Four of these squeeze the tube of a peristaltic sewage pump against a track of 21 mm radius, measured from the rotor's axis. Each runs on a 3 mm pin at 13.3 mm radius, between flanges 14 mm apart and outside a hub of 15 mm diameter. The tube has a 4.8 mm bore and 1.6 mm walls and must be closed to a 2.7 mm gap. That presses each one with about 49 N while the rotor turns at 370 rpm, both ways. Two shielded 683 ball bearings (3 x 7 x 3 mm) are available for each. The space is dry unless a tube splits. That makes 800 a year.

The gap fixes the diameter: 21 - 2.7 - 13.3 = 5 mm radius, so 10 mm, which clears the hub by 0.8 mm. Rolling on the tube, it turns at about 370 x 18.3/5 = 1350 rpm, so it runs on ball bearings, one in each end, each carrying 25 N.

Acetal is turned from rod. It is smooth on the tube and slides on the flanges without grease. The length is 13.6 mm, with 0.2 mm of play at each end. The flattened tube is about 4.8π/2 + 3.2 = 10.7 mm wide, so the roller covers it.

The bearing seats are 6.96 mm, a light press for the 7 mm rings, and 1.5 mm of wall stays around them. They are 3.2 mm deep, so the bearings sit 0.2 mm below the ends and only acetal meets the flanges. A 6 mm bore between the seats leaves a shoulder for each outer ring.

The part in CadQuery (millimetres):

```python
"""Roller."""

import cadquery as cq

ROLLER_D = 10
ROLLER_BORE = 6
ROLLER_LEAD = 0.3
ROLLER_PLAY = 0.2
RACE_D = 7
RACE_W = 3
RACE_SUNK = 0.2
RACE_TIGHT = 0.04
ROTOR_H = 20
FLANGE_T = 3
ROLLER_Z = FLANGE_T + ROLLER_PLAY
ROLLER_L = ROTOR_H - 2 * ROLLER_Z
RACE_SEAT, RACE_DEEP = RACE_D - RACE_TIGHT, RACE_W + RACE_SUNK

roller = (
    cq.Workplane("XY")
    .circle(ROLLER_D / 2)
    .extrude(ROLLER_L)
    .edges("%CIRCLE")
    .chamfer(0.3)
    .faces(">Z")
    .workplane()
    .hole(ROLLER_BORE)
)
for end in (">Z", "<Z"):
    roller = (
        roller.faces(end)
        .workplane()
        .cskHole(RACE_SEAT, RACE_SEAT + 2 * ROLLER_LEAD, 90, depth=RACE_DEEP)
    )

result = roller
```
